A 1.3 kg touch display sits in a window of 343.8 × 243.8 mm in a robot's 4 mm plastic face, and this part holds it from behind, along with two circuit boards. Datum is the middle of the face's outside, y up and z inward: the display's body is 308 × 192 mm and ends at z 28 with M4 threads on a 75 mm square and a 36 × 10 mm socket at y 28; its frame is 236 mm high and reaches z 4.3. The boards' holes are at x 48 and 112, y ±46, and at x −104 and −56, y ±36. It must enter through the window, leave the face's outside unmarked and bear a 66 N push on the screen; 100 a year.

No screw may show on the face, so the bracket is bonded behind it, above and below the window. A hat folded from 2 mm 5052 aluminium gives a flat web at z 28 for the display and two feet behind the face.

The legs stand at y ±104, 7 mm clear of the display's body. The feet are 180 mm wide, reach y ±139 and overlap the face by 17 mm each. Even if a 66 N push near the screen's edge pulls on one foot alone, its 3,100 mm² of adhesive sees only 0.02 MPa on average. The feet lie 0.8 mm off the wall, a bond line that takes up the moulding's unevenness.

The web is 236 mm wide and the hat 278 mm long, so it passes the window turned on its side, with almost 4 mm to spare at each edge.

Display holes of 5.5 mm give the M4 screws play, a 46 × 22 mm opening clears the socket, and eight 4.2 mm holes take pressed standoffs.

The part in OpenSCAD (millimetres):

```openscad
// Head bracket. A hat behind the window, which the display is screwed against. A jig holds it from the face's outside while its feet are bonded.

$fn = 96;
eps = 0.01;

SIDES = [1, -1];  // both ways from the middle, across or up and down
THIN_T = 2;
BED = 0.8;  // bond line of what is set in a jig from the outside; it takes up what the moulded wall strays
WALL = 4;
LCD_BACK = 28;
VESA = 75;
LCD_SOCKET_V = 28;
STANDOFF_D = 4.2;
BRACKET_WEB = [236, 190];
BRACKET_LEG_W = 180;
BRACKET_LEG_V = 104;
BRACKET_TOE_V = 139;
COMPUTER = [100, 72];
COMPUTER_U = 80;
VOICE = [80, 56];
VOICE_U = -80;
MODULE_EDGE = 4;

function grid(width, height, x = 0, y = 0) =
    [for (s = SIDES, k = SIDES) [x + s * width / 2, y + k * height / 2]];

function module_holes(size) = grid(size[0] - 2 * MODULE_EDGE, size[1] - 2 * MODULE_EDGE);

function arc(centre, r, from, to, steps = $fn / 4) =
    [for (i = [0:steps]) let (a = from + (to - from) * i / steps) centre + r * [cos(a), sin(a)]];

module rounded_rectangle(size, r) {
    offset(r) square([size[0] - 2 * r, size[1] - 2 * r], center = true);
}

// The section of one leg, from its toe up to the web, each bend at an inside radius of one thickness.
module leg_section() {
    bend = 1.5 * t;
    low = [BRACKET_LEG_V + bend, foot + bend];
    high = [BRACKET_LEG_V - bend, web - bend];
    root = BRACKET_WEB[1] / 2 - eps;
    polygon(concat(
        [[BRACKET_TOE_V, foot - t / 2]],
        arc(low, 2 * t, 270, 180),
        arc(high, t, 0, 90),
        [[root, web - t / 2], [root, web + t / 2]],
        arc(high, 2 * t, 90, 0),
        arc(low, t, 180, 270),
        [[BRACKET_TOE_V, foot + t / 2]]
    ));
}

// The plate behind the display, in the face's coordinates.
module bracket_web() {
    difference() {
        rounded_rectangle(BRACKET_WEB, 6);
        translate([0, LCD_SOCKET_V]) rounded_rectangle([46, 22], 6);
        for (p = grid(VESA, VESA)) translate(p) circle(2.75);
    }
}

MODULE_HOLES = [
    for (m = [[COMPUTER, COMPUTER_U], [VOICE, VOICE_U]], p = module_holes(m[0])) [m[1] + p[1], p[0]]
];

t = THIN_T;
foot = WALL + BED + THIN_T / 2;
web = LCD_BACK + THIN_T / 2;

difference() {
    union() {
        translate([0, 0, LCD_BACK]) linear_extrude(t) bracket_web();
        for (k = [0, 1])
            mirror([0, k, 0])
                rotate([90, 0, 90])
                    linear_extrude(BRACKET_LEG_W, center = true) leg_section();
    }
    for (p = MODULE_HOLES)
        translate([p[0], p[1], LCD_BACK - eps]) cylinder(d = STANDOFF_D, h = t + 2 * eps);
}
```
